The rotor's front end carries torque from a magnet ring to a propeller hub. Datum: the front face of the steel ring, z = 0, z forward. The ring is 91 mm outside and 87 mm in bore. Inside it, 28 magnets, 7.5 mm wide and 2.5 mm thick, end at z = -2 and must be evenly spaced. The shaft is 15.04 mm, with a 17 mm flange whose rear face is at z = 13.5; a spacer bears at z = 6. The hub sits on a 35 mm circle at z = 9.5, has a recess 30.6 mm wide and 4.3 mm deep, and brings four M4 screws on a 22 mm circle down to z = 7. Keep clear of fixed parts: the core, radius 40.5 up to z = -1; coils, up to z = 2.9 at radius 30 and z = 2.3 at radius 39; a nose, radius 15.5 up to z = 4. Loads: 6.7 N m, 250 N forward, 29 N m bending. Cooling air enters here, from -15 °C. 200 a year.

Light and stiff, with air passing through: I turn it from 7075-T6 bar and mill six vents. The spokes left between them widen toward the rim.

A spigot of 87.08 mm presses into the ring. In the cold the aluminium shrinks about 0.035 mm more than the steel, so the fit stays tight. The spigot's end is cut into 28 seats, 7.6 mm wide; the fingers between them space the magnets and pass on their torque. Its bore of 82.6 mm clears the core by 0.8 mm.

In the middle, a 30 mm boss rises 4 mm into the hub's recess. Without it the shaft and the M4 threads would have only 3.5 mm of metal; with it they have 7.5 mm, and the screws engage for 6.5 mm. The inside is domed, clearing the nose by 2 mm and the coils by about 1 mm. Blue anodising finishes it.

The model, in build123d:

```python
"""Front bell."""

import math
from build123d import *

MOTOR_D = 91
EDGE = 0.3  # broken edges
LEAD_IN = 0.5  # chamfers on seats and bores
GLUE_GAP = 0.02
FRONT_BORE = 15
RING_BORE = 87
POLES = 28
MAGNET_T = 2.5
MAGNET_R = RING_BORE / 2 - GLUE_GAP
RIM_T, SPOKE_TIP_R, SPOKE_TIP_Z, CROWN_D, CROWN_Z = 3, 44.5, 5, 35, 9.5
SPOKES, SPOKE_ANGLE, SPOKE_OFFSET, SPOKE_CHAMFER = 6, 10, 1.7, 1  # a flank's angle to the spoke's middle, and its distance from the axis
VENT_FOOT, VENT_R, VENT_ROOT, VENT_CORNER = 19.5, 41, 5, 3
SPIGOT_D, SPIGOT_BORE, SPIGOT_L = RING_BORE + 0.08, 82.6, 2  # tight in the ring down to -20 C
FINGER_L, MAGNET_SEAT_W = 2.5, 7.6
DOME_R, DOME_Z, EAVE_R, EAVE_Z, WALL_Z = 17, 6, 40, 3.2, 1.4  # the inside
PILOT_D, PILOT_L = 30, 4
BELL_TOP = CROWN_Z + PILOT_L
SPOKE_SLOPE = (CROWN_Z - SPOKE_TIP_Z) / (SPOKE_TIP_R - CROWN_D / 2)
HUB_SCREW_PCD = 22
HUB_SCREW_ANGLE = 45


def corners(sketch, *points):
    """The sketch's corners at those points."""
    return [sketch.vertices().sort_by_distance(p)[0] for p in points]


def flank_y(x, angle, offset):
    """A window along +x has its flank at that angle, passing the axis at that offset."""
    return x * math.tan(math.radians(angle)) + offset / math.cos(math.radians(angle))


def flank_x(r, angle, offset):
    """Where that flank crosses the radius r."""
    return r * math.cos(math.radians(angle) + math.asin(offset / r))


def gap_sketch(foot, angle, offset, root):
    """The gap between two spokes, along +x: it starts at foot with rounded corners and is open at the rim."""
    far = MOTOR_D / 2 + 3
    with BuildSketch(mode=Mode.PRIVATE) as gap:
        Polygon(*[(x, side * flank_y(x, angle, offset)) for x, side in ((foot, -1), (far, -1), (far, 1), (foot, 1))], align=None)
        fillet(gap.vertices().group_by(Axis.X)[0], root)
    return gap.sketch


def window_sketch(gap, r, corner):
    """The part of a gap that goes through, inside the radius r."""
    with BuildSketch(mode=Mode.PRIVATE) as window:
        add(gap)
        Circle(r, mode=Mode.INTERSECT)
        fillet([v for v in window.vertices() if abs(math.hypot(v.X, v.Y) - r) < 1e-3 and abs(v.Y) > 1], corner)
    return window.sketch


def edge_line(angle, offset, height):
    """Where a flank meets a conical face, height(r), as z = z0 + slope * x."""
    (x0, z0), (x1, z1) = [(flank_x(r, angle, offset), height(r)) for r in (28, 44)]
    slope = (z1 - z0) / (x1 - x0)
    return z0 - slope * x0, slope


def sloping_chamfer(gap, line, size, floor, way):
    """What a chamfer of 45 degrees takes off a gap's sloping edge, above its floor; way is 1 on a front face, -1 on a rear face."""
    z0, slope = line
    outlines = []
    for grow in (-0.1, size + 0.8):
        with BuildPart(mode=Mode.PRIVATE) as prism:
            with BuildSketch():
                add(Pos(way * slope * grow, 0) * gap)
                offset(amount=grow, kind=Kind.INTERSECTION)
            extrude(amount=40, both=True)
            split(bisect_by=Plane((0, 0, z0 + way * (grow - size)), z_dir=(-slope, 0, 1)), keep=Keep.BOTTOM)
        outlines.append(prism.faces().sort_by(Axis.Z)[-1].outer_wire())
    return Solid.make_loft(outlines, ruled=True).split(Plane((0, 0, floor + 0.05 * way), z_dir=(0, 0, way)))


def spoke_top(r):
    return CROWN_Z - (r - CROWN_D / 2) * SPOKE_SLOPE


VENT_FLANK = (180 / SPOKES - SPOKE_ANGLE, -SPOKE_OFFSET)
VENT_ANGLES = [(k + 0.5) * 360 / SPOKES for k in range(SPOKES)]

rim, tips = MOTOR_D / 2, -SPIGOT_L - FINGER_L
gap = gap_sketch(VENT_FOOT, *VENT_FLANK, VENT_ROOT)
vent = window_sketch(gap, VENT_R, VENT_CORNER)
bevel = sloping_chamfer(gap, edge_line(*VENT_FLANK, spoke_top), SPOKE_CHAMFER, RIM_T, 1)
with BuildPart() as bell:
    with BuildSketch(Plane.XZ) as section:
        Polygon(
            (FRONT_BORE / 2, DOME_Z), (DOME_R, DOME_Z), (EAVE_R, EAVE_Z), (SPIGOT_BORE / 2, WALL_Z), (SPIGOT_BORE / 2, tips),
            (SPIGOT_D / 2, tips), (SPIGOT_D / 2, 0), (rim, 0), (rim, RIM_T), (SPOKE_TIP_R, SPOKE_TIP_Z), (CROWN_D / 2, CROWN_Z),
            (PILOT_D / 2, CROWN_Z), (PILOT_D / 2, BELL_TOP), (FRONT_BORE / 2, BELL_TOP),
            align=None,
        )
        chamfer(corners(section, (SPIGOT_D / 2, tips), (PILOT_D / 2, BELL_TOP)), LEAD_IN)
        chamfer(corners(section, (FRONT_BORE / 2, DOME_Z), (FRONT_BORE / 2, BELL_TOP)), EDGE)
    revolve(axis=Axis.Z)
    # Six vents leave the spokes, which stand proud of the rim
    for angle in VENT_ANGLES:
        extrude(Pos(0, 0, RIM_T) * gap.rotate(Axis.Z, angle), amount=BELL_TOP, mode=Mode.SUBTRACT)
        extrude(vent.rotate(Axis.Z, angle), amount=BELL_TOP, mode=Mode.SUBTRACT)
        add(bevel.rotate(Axis.Z, angle), mode=Mode.SUBTRACT)
    # Seats in the spigot space the magnets and take their torque
    with BuildSketch(Plane.XY.offset(tips)):
        with PolarLocations(MAGNET_R - MAGNET_T / 2, POLES):
            Rectangle(2 * MAGNET_T, MAGNET_SEAT_W)
    extrude(amount=FINGER_L, mode=Mode.SUBTRACT)
    with Locations((0, 0, BELL_TOP)), PolarLocations(HUB_SCREW_PCD / 2, 4, HUB_SCREW_ANGLE):
        CounterSinkHole(4 / 2, 4 / 2 + EDGE, counter_sink_angle=90)  # M4

result = bell.part
```
